- Floor plate of a wheeled robot; 100 a year. Low mass centre wanted.
- Datum: midway between the drive wheels; x sideways, y rearward, in mm.
- Castors, trailing 30 mm: four M6 screws each, 44 square, at (±200, ±300).
- Drive wheels, 140 × 45, at (±230, 0), axles 55 below the plate, rising 21.
- Wheel-arm hangers: M6 at (±164, −160 ± 13). Springs: M6 at (±164, −60), 280 N upward.
- Posts: M8 at (±145, −110) and (±145, 150).
- Battery: M6, 160 × 200 about (0, 95).
- Power board: M3 at x 0 and ±80, y −162 ± 27.
- M4 pairs along x: 50 apart at (−55, −100), 100 at (0, −250).
- M4 pairs along y: 36 apart at (228, −175), (228, −110), (−228, −160), (181, −103); 60 at (160, −260).
- Motor cables: 12 mm bushes at (±107, −85).
- Cover inside: 565 × 765, corners 83.
- Worst load: 900 N on the front castors.

Everything listed bolts to one level, so a flat laser-cut plate does the whole job and needs no welding or tooling.

I make it of 8 mm S235. Castors, wheel hangers and power board screw straight into tapped holes, and 8 mm gives M6 more than its own diameter of thread. The plate weighs about 20 kg, which is welcome this low down.

It measures 510 × 680 mm with 50 mm corners and stays clear of the cover. The wheels reach up past the plate, so each side has a notch 146 mm long that starts 202.5 mm from the centre line, 5 mm inside the tyre.

Strength is ample. With 900 N on the front castors, whose wheels can stand 220 mm ahead of the front posts, and only the 405 mm left between the notches, bending is 900 × 220 / (405 × 8² / 6) = 46 MPa.

Boxes, battery and posts have clearance holes, and are screwed on from below.

The part in CadQuery (millimetres):

```python
"""Chassis. The point midway between the drive wheels is at (0, -45) here, so every y is 45 less than in the brief; z = 0 is the plate's underside."""

import cadquery as cq

CLEAR = {2: 2.4, 2.5: 2.9, 3: 3.4, 4: 4.5, 5: 5.5, 6: 6.6, 8: 9}
BASE_Y = -45
CHASSIS = (510, 680)
CHASSIS_THICK = 8
PLATE_CORNER = 50
PILLAR_SPREAD = (290, 260)
PILLAR_Y = -25
CASTER_SPREAD = (400, 600)
CASTER_HOLES = 44
TRACK = 460
WHEEL_D = 140
WHEEL_WIDE = 45
SWING_X = 164
SWING_LONG = 160
WHEEL_SPRING_AT = 100
HANGER_SCREWS = 26
CABLE_HOLE = 12
MOTOR_CABLE_AT = (107, -85)
POWER_BOARD_Y = -207
POWER_BOARD_HOLES = (160, 54)


class Unit:
    """A bought box with tapped holes in its underside."""

    def __init__(self, size, holes, screw, at):
        self.size = size
        self.holes = holes
        self.screw = screw
        self.at = at


BATTERY = Unit((240, 320, 90), (160, 200), 6, (0, 50))  # slides out at the back
UNITS = {"Fuse block": Unit((70, 36, 30), (50, 0), 4, (-55, -145)), "Wheel driver": Unit((130, 70, 35), (100, 0), 4, (0, -295)),
         "Contactor": Unit((40, 56, 60), (0, 36), 4, (228, -220)), "Second contactor": Unit((40, 56, 60), (0, 36), 4, (228, -155)), "Safety relay": Unit((80, 90, 23), (0, 60), 4, (160, -305)),
         "Converter": Unit((44, 60, 30), (0, 36), 4, (-228, -205)), "Drive converter": Unit((44, 60, 30), (0, 36), 4, (181, -148))}


def grid(spread, at=(0, 0)):
    """The corners of a rectangle, or the ends of a line, about a point."""
    return sorted({(at[0] + i * spread[0] / 2, at[1] + j * spread[1] / 2) for i in (-1, 1) for j in (-1, 1)})


def discs(d, points):
    return cq.Workplane("XY").pushPoints(points).circle(d / 2).extrude(CHASSIS_THICK)


PILLAR_POINTS = grid(PILLAR_SPREAD, (0, PILLAR_Y))
CASTER_POINTS = grid(CASTER_SPREAD, (0, BASE_Y))
PIVOT_Y = BASE_Y - SWING_LONG
BUFFER_POINTS = grid((2 * SWING_X, 0), (0, PIVOT_Y + WHEEL_SPRING_AT))
MOTOR_CABLE_POINTS = grid((2 * MOTOR_CABLE_AT[0], 0), (0, BASE_Y + MOTOR_CABLE_AT[1]))
HANGER_POINTS = [p for k in (-1, 1) for p in grid((0, HANGER_SCREWS), (k * SWING_X, PIVOT_Y))]
POWER_BOARD_POINTS = grid(POWER_BOARD_HOLES) + grid((0, POWER_BOARD_HOLES[1]))
CHASSIS_THREADS = {6: HANGER_POINTS + [p for at in CASTER_POINTS for p in grid((CASTER_HOLES, CASTER_HOLES), at)], 3: [(x, POWER_BOARD_Y + y) for x, y in POWER_BOARD_POINTS]}


wheel_openings = (
    cq.Workplane("XY", origin=(0, BASE_Y, 0))
    .rarray(TRACK + WHEEL_WIDE, 1, 2, 1)
    .rect(2 * WHEEL_WIDE + 10, WHEEL_D + 6)
    .extrude(CHASSIS_THICK)
    .edges("|Z")
    .fillet(6)
)

part = (
    cq.Workplane("XY", origin=(0, BASE_Y, 0))
    .rect(*CHASSIS)
    .extrude(CHASSIS_THICK)
    .edges("|Z")
    .fillet(PLATE_CORNER)
    .cut(wheel_openings)
    .cut(discs(CLEAR[8], PILLAR_POINTS))
    .cut(discs(CABLE_HOLE, MOTOR_CABLE_POINTS))
)

for d, points in CHASSIS_THREADS.items():
    part = part.cut(discs(d, points))

part = part.cut(discs(CLEAR[6], BUFFER_POINTS))
for u in (BATTERY, *UNITS.values()):
    part = part.cut(discs(CLEAR[u.screw], grid(u.holes, u.at)))

result = part
```
